A robot arm's cable harness passes up through its turning waist. One bracket holds it below the joint and an identical one above.

- Mounting: a flat face with two M6 threads, 18 and 33 mm behind the plane that the harness lies against.
- Harness: about 24 mm thick, its centre 12 mm in front of that plane and 127 to 131 mm from the mounting face.
- Below the joint the harness crosses the bracket; above, it runs along it. Standard 4.8 mm cable ties hold it in both places.
- Allow 30 N at the tie in any direction, as the waist turns 170° each way.
- Dry, indoors, 0 to 45 °C.
- 3,000 a year.

The job is to hold a tie 131 mm off a face, so a plain L of sheet steel does it: laser cut, deburred, bent once and zinc plated. At 3,000 a year that needs no press tool.

The strip is 24 mm wide and 3 mm thick. Pulled square to its face at the upper tie hole, it sees 30 × 141 = 4,230 N mm at the foot. With a section modulus of 24 × 3² / 6 = 36 mm³, that's 118 MPa, which soft sheet steel bears.

Two 7 mm tie holes lie 113 and 141 mm up. Their 28 mm spacing straddles the 24 mm harness where it crosses. Where it runs along the strip, the tie goes through one hole and round the edge, so it can't slide. The upright ends at 150 mm.

The ties and the harness bear on the cut edges as the waist turns, and edges left sharp by the laser would chafe them. So all cut edges are broken by 0.3 mm while the blank is still flat, those of the tie holes on both faces too. The program notes this but doesn't draw it.

The foot is 42 mm long, with 6.6 mm holes at 18 and 33 mm. The inside bend radius equals the sheet's thickness.

CAD program (CadQuery, mm):

```python
"""Cable bracket."""

import cadquery as cq

CLEARANCE = {3: 3.4, 4: 4.5, 5: 5.5, 6: 6.6, 8: 9, 10: 11, 12: 13.5, 16: 17.5}

SHEET = 3
radius, width, foot, holes, height = 3, 24, 42, (18, 33), 150
TIE_HOLES, TIE_HOLE = (113, 141), 7

t = SHEET
bracket = (
    cq.Workplane("XZ")
    .moveTo(radius + t, 0)
    .lineTo(foot, 0)
    .lineTo(foot, t)
    .lineTo(t + radius, t)
    .tangentArcPoint((t, t + radius), relative=False)
    .lineTo(t, height)
    .lineTo(0, height)
    .lineTo(0, radius + t)
    .tangentArcPoint((radius + t, 0), relative=False)
    .close()
    .extrude(width / 2, both=True)
)

foot_holes = (
    cq.Workplane("XY")
    .pushPoints([(x, 0) for x in holes])
    .circle(CLEARANCE[6] / 2)
    .extrude(t)
)
tie_holes = (
    cq.Workplane("YZ")
    .pushPoints([(0, z) for z in TIE_HOLES])
    .circle(TIE_HOLE / 2)
    .extrude(t)
)

result = bracket.cut(foot_holes).cut(tie_holes)
```
